I need the calf cover of the right leg. It is a visible body panel and carries no weight beyond its own.

Datum: the floor under the robot's middle; x to her right, y forward, z up.

The steel leg tube inside is 35 mm in diameter. It stands upright at (203, -46) up to z 200, then leans straight toward (134, -16, 610). In its back wall is a 6.5 mm hole at (156, -43, 481).

The boot below ends along a slanting edge: z 136 at y -50, 124 at y -62 and 123 at the very back. Its outline there spans x 171 to 235 and reaches back to y -87.

A front panel meets this one at the tube's axis. It takes 16 mm thread-forming screws, size 2.9, from behind, 24 mm to each side of the axis at z 350 and 480, with heads 6 mm behind it.

At the top, a knee cover reaches down inside to z 522, where it spans x 114 to 180 and goes back to y -56. Indoor use, 40 a year.

A calf-shaped panel over 400 mm long, needed 40 times a year, is work for the powder printer: PA12, 3 mm thick, smoothed and sprayed. It is turned about two axes so that it lies across the printer's chamber.

Two half saddles, 12 mm high, grip the tube at z 350 and 480. Each is backed by a 3 mm rib to the shell and leaves 3.5 mm of nylon behind the tube. The panel stops 0.8 mm short of the axis plane, so the screws clamp the tube before the halves can meet. A 6.3 mm peg in the upper saddle enters the tube's hole and fixes height and turn.

The lower edge follows the boot's at 1.6 mm. The top ends between z 541 and 547, so it overlaps the knee cover. On the outer side the parting lies in a channel 1.5 mm deep, which makes the joint look intended.

The part in build123d (millimetres):

```python
"""Right shin back.

It is drawn from the brief's origin as the left leg's panel, with x to her left and y backward.
Then it is turned by 35 degrees about x and y for the printer, and last mirrored into the right leg's."""

import math
from bisect import bisect
from functools import cache
from itertools import accumulate
from build123d import *

X, Y, Z = Vector(1, 0, 0), Vector(0, 1, 0), Vector(0, 0, 1)
CUT, KEEP = Mode.SUBTRACT, Mode.INTERSECT
FAR = 600


def sin(degrees):
    return math.sin(math.radians(degrees))


def cos(degrees):
    return math.cos(math.radians(degrees))


WALL = 3  # printed shells
SEAM = 1.6  # gap between two shells
CLEAR = {2: 2.4, 2.2: 2.6, 2.5: 2.9, 2.9: 3.4, 3: 3.4, 4: 4.5, 5: 5.5, 6: 6.6, 8: 9}  # screw: its clearance hole
SINK = {2: 4.5, 2.2: 5.2, 2.5: 5.5, 2.9: 7, 3: 6.5, 4: 8, 6: 11}  # screw: its counterbore
PILOT = {2.2: 1.7, 2.9: 2.3}  # thread-forming screws in nylon
ANKLE = (203, 46)
HIP_X = 134
HIP_Y = 16
ANKLE_SEAM = [(-60, 166), (22, 160), (50, 136), (62, 124), (130, 122)]
SHIN_ROWS = [(112, 171, 235, 7, 87, 2.3), (168, 173, 233, 13, 80, 2.2), (215, 170, 230, 13, 79, 2.2), (295, 155, 223, 6, 82, (2, 2.2)), (385, 134, 220, -14, 88, (1.8, 2.3)),
             (455, 116, 210, -32, 85, (1.75, 2.4)), (520, 103, 197, -51, 74, (1.8, 2.6)), (576, 97, 191, -64, 66, (1.9, 2.6))]
SHIN_TOP = [(-120, 570), (-40, 564), (20, 541), (34, 547), (120, 535)]
KNEE_ROWS = [(522, 114, 180, -18, 56, 2.4), (545, 106, 183, -32, 59, 2.6), (580, 103, 181, -40, 58, (2.2, 2.6)), (615, 100, 178, -40, 57, (2.2, 2.6)), (655, 99, 174, -30, 57, 2.4)]
KNEECAP, KNEECAP_RISE = [(132, 574), (150, 574), (155, 624), (123, 624)], 3  # x, z
THIGH_ROWS = [(562, 95, 188, -42, 66, 2.5), (630, 88, 187, -47, 68, 2.4), (700, 76, 189, -54, 75, 2.3), (770, 63, 191, -62, 84, 2.3), (840, 52, 193, -68, 93, 2.3),
              (900, 48, 194, -71, 98, 2.3), (985, 52, 188, -70, 99, 2.3)]
THIGH_BOTTOM = [(-120, 634), (-28, 628), (6, 596), (28, 574), (120, 568)]
HIP_SEAM = [(40, 984), (76, 972), (114, 938), (152, 908), (182, 896), (260, 894)]  # x, z
WAIST_ROOM = [(0, 830), (42, 830), (72, 862), (96, 920), (108, 985), (111, 1010), (111, 1200), (0, 1200)]  # r, z: what the turning pelvis sweeps
TUBE_D = 35
TUBE_Z = (116, 200, 610, 1061)  # foot, the two bends, hip
PEG_D = 6.3
SADDLES = {"knee": (565,), "shin": (350, 480), "thigh": (700, 850)}
SADDLE_SCREWS = [(-24, 6, 0), (24, 6, 0)]
KNEE_FACET = ((144, -57, 538), (0, -1, 0.12))
THIGH_LINE = [(92, 640), (100, 690), (108, 740), (108, 790), (100, 835), (90, 870)]
SIDE_SEAM = (6, 1.5)  # width and depth of the channel down the outside of thigh and shin
NESTED = {"shin": Rot(35, 35, 0), "knee": Rot(0, 0, 0), "thigh": Rot(35, 35, 0)}  # the long shells lie across the printer's chamber


def facing(at, way, x=None):
    """A place whose z axis points along way."""
    way = Vector(way).normalized()
    return Plane(Vector(at), x or (X - way * way.X if abs(way.X) < 0.9 else Y - way * way.Y), way).location


def peg(at, way, d, length):
    return Solid.make_cylinder(d / 2, length, Plane(Vector(at), z_dir=Vector(way)))


def bore(spots, way, d, depth):
    """Holes that run from each spot along way."""
    add([peg(at, way, d, depth) for at in spots], mode=CUT)


def prism(axis, points, span=(-FAR, FAR), radius=0):
    """An outline drawn out along "x" (points are y, z), "y" (x, z) or "z" (x, y)."""
    plane, way = {"x": (Plane.YZ, X), "y": (Plane.XZ, Y), "z": (Plane.XY, Z)}[axis]
    face = Face(Wire.make_polygon([plane.from_local_coords(p) + way * span[0] for p in points]))
    return Solid.extrude(face.fillet_2d(radius, face.vertices()) if radius else face, way * (span[1] - span[0]))


def turned(profile):
    """The revolved solid of a closed (r, z) outline."""
    return Solid.revolve(Face(Wire.make_polygon([(r, 0, z) for r, z in profile])), 360, Axis.Z)


def through(table, at):
    """A smooth curve through the rows of table, by their first number, that never overshoots them."""
    k = min(max(bisect([r[0] for r in table], at) - 1, 0), len(table) - 2)
    rate = lambda i: [(v - u) / (table[i + 1][0] - table[i][0]) for u, v in zip(table[i], table[i + 1])]
    slope = lambda i: [2 * p * q / (p + q) if p * q > 0 else 0 for p, q in zip(rate(max(i - 1, 0)), rate(min(i, len(table) - 2)))]
    h = table[k + 1][0] - table[k][0]
    t = min(max((at - table[k][0]) / h, 0), 1)
    return [(1 + 2 * t) * (1 - t) ** 2 * a + t * (1 - t) ** 2 * h * p + t * t * (3 - 2 * t) * b + t * t * (t - 1) * h * q
            for a, b, p, q in zip(table[k], table[k + 1], slope(k), slope(k + 1))][1:]


def section(z, x0, x1, y0, y1, n_front, n_back, mid, count, crowd):
    """Points round a full oval at height z; crowd sets them closer at the front."""
    fine = []
    for k in range(361):
        n, depth = (n_back, y1 - mid) if cos(k) > 0 else (n_front, y0 - mid)
        fine.append(Vector((x0 + x1) / 2 - (x1 - x0) / 2 * math.copysign(abs(sin(k)) ** (2 / n), sin(k)), mid + depth * abs(cos(k)) ** (2 / n), z))
    run = [0, *accumulate((b - a).length for a, b in zip(fine, fine[1:]))]
    shares = [(k + 0.5) / count for k in range(count)]
    spots = [(bisect(run, s := run[-1] * (t + crowd * sin(360 * t) / math.tau)) - 1, s) for t in shares]
    return [fine[i] + (fine[i + 1] - fine[i]) * ((s - run[i]) / (run[i + 1] - run[i])) for i, s in spots]


def lofted(rings):
    return Solid.make_loft([Wire([Edge.make_spline(r, periodic=True, parameters=list(range(len(r) + 1)))]) for r in rings])


def hull(rows, wall=0.0, relief=None, count=20, levels=18, crowd=0.0, ends=(-1, -1), pace=lambda z: 1):
    """A smooth solid along z through rows (z, x0, x1, y0, y1, fullness or (front, back), widest y).
    With wall it is the room inside, which stops short of each end by ends. relief moves the surface's points; pace(z) sets the sections closer."""
    rows = [(*r[:5], *(r[5] if isinstance(r[5], tuple) else (r[5], r[5])), r[6] if len(r) > 6 else (r[3] + r[4]) / 2) for r in rows]
    if wall:
        near = [(rows[max(k - 1, 0)], rows[min(k + 1, len(rows) - 1)]) for k in range(len(rows))]
        inward = lambda k, i: wall * min(math.hypot(1, (near[k][1][i] - near[k][0][i]) / (near[k][1][0] - near[k][0][0])), 2.5) * (1 if i % 2 else -1)
        rows = [(r[0], *(r[i] + inward(k, i) for i in range(1, 5)), *r[5:]) for k, r in enumerate(rows)]
        rows[0], rows[-1] = (rows[0][0] + ends[0], *rows[0][1:]), (rows[-1][0] - ends[1], *rows[-1][1:])
    steps = [math.hypot(b[0] - a[0], max(abs(v - u) for u, v in zip(a[1:5], b[1:5]))) * pace((a[0] + b[0]) / 2) for a, b in zip(rows, rows[1:])]
    table = [(s, *r) for s, r in zip([0, *accumulate(steps)], rows)]
    rings = [section(*through(table, table[-1][0] * k / (levels - 1)), count, crowd) for k in range(levels)]
    return lofted([[relief(p) for p in r] for r in rings] if relief else rings)


def beyond(line, axis, way=1, gap=0.0):
    """All that lies above (1) or below (-1) a line of (across, z) points seen along axis."""
    return prism(axis, [*((u, z - way * gap) for u, z in line), (line[-1][0], way * 3000), (line[0][0], way * 3000)])


def strip(line, wide):
    """The outline of a narrow seam along a line."""
    return [*((u - wide / 2, z) for u, z in line), *((u + wide / 2, z) for u, z in reversed(line))]


def wells(seats, way, d):
    """Screw holes in a printed piece: the head bears at each seat, and the screw points along way."""
    bore(seats, way, CLEAR[d], 14)
    bore(seats, -Vector(way), SINK[d], 90)


def tube_at(z):
    """The frame of the left leg tube at a height."""
    low, high = Vector(*ANKLE, TUBE_Z[1]), Vector(HIP_X, HIP_Y, TUBE_Z[2])
    return facing(low + (high - low) * ((z - low.Z) / (high.Z - low.Z)), high - low) if z < high.Z else Pos(HIP_X, HIP_Y, z)


@cache
def leg_shell(limb):
    """A leg's shell before it is parted, with the saddles that grip the tube."""
    rows = {"shin": SHIN_ROWS, "knee": KNEE_ROWS, "thigh": THIGH_ROWS}[limb]
    outer, room = hull(rows), hull(rows, WALL)
    if limb == "shin":
        outer, room = (s.split(Plane(KNEE_FACET[0], z_dir=KNEE_FACET[1]).offset(-w), Keep.BOTTOM) for s, w in ((outer, 0), (room, WALL)))
    with BuildPart() as saddles:
        with Locations(*map(tube_at, SADDLES[limb])):
            Box(60, 42, 12)
            Box(WALL, 240, 12)
    with BuildPart() as shell:
        add(outer)
        add(room - saddles.part, mode=CUT)
        with Locations(*map(tube_at, SADDLES[limb])):
            Cylinder(TUBE_D / 2, 14, mode=CUT)
        if limb != "knee":
            add(Solid.make_box(200, SIDE_SEAM[0], 1200, Plane(tube_at(SADDLES[limb][0]) * Pos(0, -SIDE_SEAM[0] / 2, -600))) - hull(rows, SIDE_SEAM[1]), mode=CUT)
        if limb == "knee":
            add((prism("y", KNEECAP, (-200, 0), 4) & hull(rows, -KNEECAP_RISE)) - hull(rows, WALL / 2))
        if limb == "shin":
            add([beyond(SHIN_TOP, "x"), beyond(ANKLE_SEAM, "x", -1, SEAM)], mode=CUT)
        if limb == "thigh":
            add([beyond(THIGH_BOTTOM, "x", -1), beyond(HIP_SEAM, "y"), turned(WAIST_ROOM)], mode=CUT)
            add(prism("y", strip(THIGH_LINE, 3), (-200, 0)) - hull(rows, 1.4), mode=CUT)
    return shell.part


def leg_half(limb, way):
    """The front (-1) or back (1) half of a left leg's shell."""
    with BuildPart() as half:
        add(leg_shell(limb))
        with Locations(tube_at(SADDLES[limb][0]) * Pos(0, way * (SEAM / 2 + 100), 0)):
            Box(400, 200, 1200, mode=KEEP)
        for frame in map(tube_at, SADDLES[limb]):
            seats, inward = [spot(frame, at) for at in SADDLE_SCREWS], heading(frame, -Y)
            wells(seats, inward, 2.9) if way > 0 else bore(seats, inward, PILOT[2.9], 19)
        if way > 0:
            add(peg(spot(frame, (0, TUBE_D / 2 + 1, 0)), inward, PEG_D, 5))
    return half.part


def nested(limb, shell):
    with BuildPart() as turned_shell:
        with Locations(NESTED[limb]):
            add(shell)
    return turned_shell.part


def spot(frame, at=(0, 0, 0)):
    return [round(v, 3) for v in (frame * Pos(*at)).position]


def heading(frame, way):
    return [round(v, 6) for v in (frame * Pos(*Vector(way).normalized())).position - frame.position]


piece = nested("shin", leg_half("shin", 1))

with BuildPart() as twin:
    add(piece)
    mirror(about=Plane.XZ, mode=Mode.REPLACE)

result = twin.part
```
